Once a depth has been measured, the user locks the micrometer's spindle and lifts the gauge away to read it. This is the part that finger and thumb turn. Distances are radial from the spindle's axis.

- Spindle shank: 7.36 mm diameter, 60 HRC, ground. It must not be marked.
- Stem collar: M3.5 × 0.6 thread, from the bore at 3.7 mm to the knurled outside at 8.1 mm.
- Tightened by fingers to 0.2 N m; released within one turn.
- It must hold the spindle against at least 100 N mm.
- Room around its own axis: the base lies 14.5 mm below, and the moving thimble comes to 8 mm above.
- Oily hands; locked and freed many times a day.
- Yearly quantity 3,000.

A marked shank would spoil the feed, so the tip has to be softer than 60 HRC. I turn the screw from C45, leave it unhardened and chrome only the head. Chrome has about 900 HV and the shank 700 HV, so a plated tip could mark it; tip and thread are covered in the bath and stay bare. The tip is a 2.4 mm flat.

At 0.2 N m an M3.5 thread pushes with about 0.2 / (0.2 × 0.0035) = 290 N. Friction at the tip and at the opposite side of the bore then holds 2 × 0.15 × 290 × 3.68 = 320 N mm. Half a turn back gives 0.3 mm of clearance.

The shank is 8.1 mm long, so the head stands 3.7 mm off the collar when tight. The tip therefore always lands first, even after wear.

The head is 9 mm across and 4.5 mm long, which asks 44 N at the rim and stays 3.5 mm clear of the thimble. Its 36 straight flutes lie across the pull of the fingers, and both rims are chamfered.

The part in FreeCAD (millimetres):

```python
"""Lock screw, upright on its tip at height 0; when tight, the tip is 3.68 mm from the spindle's axis."""

import FreeCAD as App
import Part
from FreeCAD import Vector

LOCK_M = 3.5
LOCK_SHANK_L = 8.1
LOCK_HEAD_D, LOCK_HEAD_L, LOCK_BACK, LOCK_FRONT = 9, 4.5, 0.5, 1.2
FLUTES, FLUTE_DEPTH = 36, 0.25  # the head's straight knurl
LOCK_TIP_D = 2.4  # a soft flat that bears on the hardened shank


def section(*points):
    """Half the section of a turned piece, from (diameter, height) points."""
    corners = [Vector(d / 2, 0, z) for d, z in points]
    return Part.Face(Part.makePolygon(corners + corners[:1]))


top = LOCK_SHANK_L + LOCK_HEAD_L
screw = section(
    (0, 0), (LOCK_TIP_D, 0), (LOCK_M, (LOCK_M - LOCK_TIP_D) / 2), (LOCK_M, LOCK_SHANK_L),
    (LOCK_HEAD_D - 2 * LOCK_BACK, LOCK_SHANK_L), (LOCK_HEAD_D, LOCK_SHANK_L + LOCK_BACK),
    (LOCK_HEAD_D, top - LOCK_FRONT), (LOCK_HEAD_D - 2 * LOCK_FRONT, top), (0, top),
).revolve(Vector(0, 0, 0), Vector(0, 0, 1), 360)

r = LOCK_HEAD_D / 2
flute = Part.Face(Part.makePolygon([
    Vector(r + FLUTE_DEPTH, 0, LOCK_SHANK_L),
    Vector(r, FLUTE_DEPTH, LOCK_SHANK_L),
    Vector(r - FLUTE_DEPTH, 0, LOCK_SHANK_L),
    Vector(r, -FLUTE_DEPTH, LOCK_SHANK_L),
    Vector(r + FLUTE_DEPTH, 0, LOCK_SHANK_L),
])).extrude(Vector(0, 0, LOCK_HEAD_L))
flutes = [
    flute.rotated(Vector(0, 0, 0), Vector(0, 0, 1), i * 360 / FLUTES)
    for i in range(FLUTES)
]

result = screw.cut(flutes)
Part.show(result)
```
